Students' fingers and dust must be kept off the sensor board at the back of a small motor. The cover should go on and come off by hand.

Heights count from the board's motor side, away from the motor. The board is a disc 24.4 mm across and 1.6 mm thick. The motor, of the same diameter, ends at -2.3, so there is a gap under the board's edge. Parts on the board stand up to 10.7 mm high and reach 11 mm from the axis. One socket, 9.9 mm wide, reaches from 1.6 to 6.6 mm high and out to 13.6 mm from the axis; its plug must go in with the cover on.

You have 16 mm of radius and 20 mm of height. It's used indoors, and we need 9,000 a year.

A cup in moulded PP can snap over the board's edge with no screws. PP stretches enough for the snap, and 9,000 a year suits a mould.

A bead inside the mouth reaches 0.3 mm under the board, a stretch of 0.3 / 12.2 = 2.5 % at most. Its back slopes, so the cup strips off the mould's core and later pulls off the board. The estimate is about 50 N, to be tested. A ledge 1.7 mm up stops on the board's other face, so the cup can't be pushed onto the sensors.

The window is 10.4 mm wide at its top, 6.85 mm up, and runs open to the mouth, so the cup slides down past the socket.

The cup is 16 mm long and 27 mm across, with a 28 mm rim that stiffens the mouth. The roof is 1.5 mm thick and stands 1.2 mm above the tallest part. Outer and inner walls have 1° of draft.

The part in FreeCAD (millimetres):

```python
"""Encoder cap."""

import math
import FreeCAD as App
import Part
from FreeCAD import Vector

ROOT_RADIUS = 0.3
BOARD_D = 24.4
BOARD_T = 1.6
BOARD_GAP = 2.3
SOCKET_W = 9.9
SOCKET_H = 5
CAP_D, CAP_L, CAP_WALL, CAP_DRAFT = 27, 16, 1.5, 1
CAP_RIM_D, CAP_RIM_L, CAP_EDGE = 28, 2.4, 1
CAP_LAP, CAP_BARB, CAP_RAMP, CAP_LEDGE, CAP_PLAY = 0.3, 0.3, 65, 0.4, 0.1  # pulls off with about 50 N
WINDOW_PLAY = 0.25


def lean(height, angle):
    return height * math.tan(math.radians(angle))


def section(*points, blends):
    """Half the section of a round piece, as (radius, z), to revolve about Z. Blends gives the radius at each rounded corner."""
    corners = [Vector(r, 0, z) for r, z in points]
    edges = []
    last = corners[0]
    for i in range(1, len(corners)):
        corner = corners[i]
        radius = blends.get(points[i])
        if radius is None:
            edges.append(Part.LineSegment(last, corner).toShape())
            last = corner
            continue
        back = (corners[i - 1] - corner).normalize()
        ahead = (corners[(i + 1) % len(corners)] - corner).normalize()
        half_angle = back.getAngle(ahead) / 2
        reach = radius / math.tan(half_angle)
        start, end = corner + back * reach, corner + ahead * reach
        middle = corner + (back + ahead).normalize() * (radius / math.sin(half_angle) - radius)
        edges.append(Part.LineSegment(last, start).toShape())
        edges.append(Part.Arc(start, middle, end).toShape())
        last = end
    edges.append(Part.LineSegment(last, corners[0]).toShape())
    return Part.Face(Part.Wire(edges))


CAP_MOUTH = -BOARD_GAP - CAP_LAP
CAP_TOP = CAP_MOUTH + CAP_L
WINDOW_W, WINDOW_TOP = SOCKET_W + 2 * WINDOW_PLAY, BOARD_T + SOCKET_H + WINDOW_PLAY


def cap_outside():
    rim, r, step = CAP_RIM_D / 2, CAP_D / 2, CAP_MOUTH + CAP_RIM_L
    root, edge = (r, step), (r - lean(CAP_TOP - step, CAP_DRAFT), CAP_TOP)
    half = section((0, CAP_MOUTH), (rim, CAP_MOUTH), (rim - lean(CAP_RIM_L, CAP_DRAFT), step), root, edge, (0, CAP_TOP), blends={root: ROOT_RADIUS, edge: CAP_EDGE})
    return half.revolve(Vector(0, 0, 0), Vector(0, 0, 1), 360)


def cap_room():
    """The room in the cap: a bead snaps under the board's edge, and a ledge stops on top of it. The bead's back slopes, so that it strips off the core and pulls off the board."""
    r, barb, ledge = BOARD_D / 2 + CAP_PLAY, BOARD_D / 2 - CAP_BARB, BOARD_D / 2 - CAP_LEDGE
    stop, roof, crest = BOARD_T + CAP_PLAY, CAP_TOP - CAP_WALL, -lean(r - barb, CAP_RAMP)
    groove = [(r, 0), (r, stop)]
    edge = (ledge - lean(roof - stop, CAP_DRAFT), roof)
    half = section((0, CAP_MOUTH), (r + 0.3, CAP_MOUTH), (r, CAP_MOUTH + 0.6), (barb, crest - 0.3), (barb, crest), *groove, (ledge, stop), edge, (0, roof), blends={groove[0]: 0.1, groove[1]: 0.1, edge: 0.5})
    return half.revolve(Vector(0, 0, 0), Vector(0, 0, 1), 360)


def cap_window():
    x, top = CAP_RIM_D / 2, WINDOW_W / 2
    bottom = top + lean(WINDOW_TOP - CAP_MOUTH, CAP_DRAFT)
    outline = Part.makePolygon([
        Vector(x, -bottom, CAP_MOUTH),
        Vector(x, bottom, CAP_MOUTH),
        Vector(x, top, WINDOW_TOP),
        Vector(x, -top, WINDOW_TOP),
        Vector(x, -bottom, CAP_MOUTH),
    ])
    return Part.Face(outline).extrude(Vector(-5, 0, 0))


outside, room, window = cap_outside(), cap_room(), cap_window()
cap = outside.cut(room).cut(window)

result = cap
Part.show(result)
```
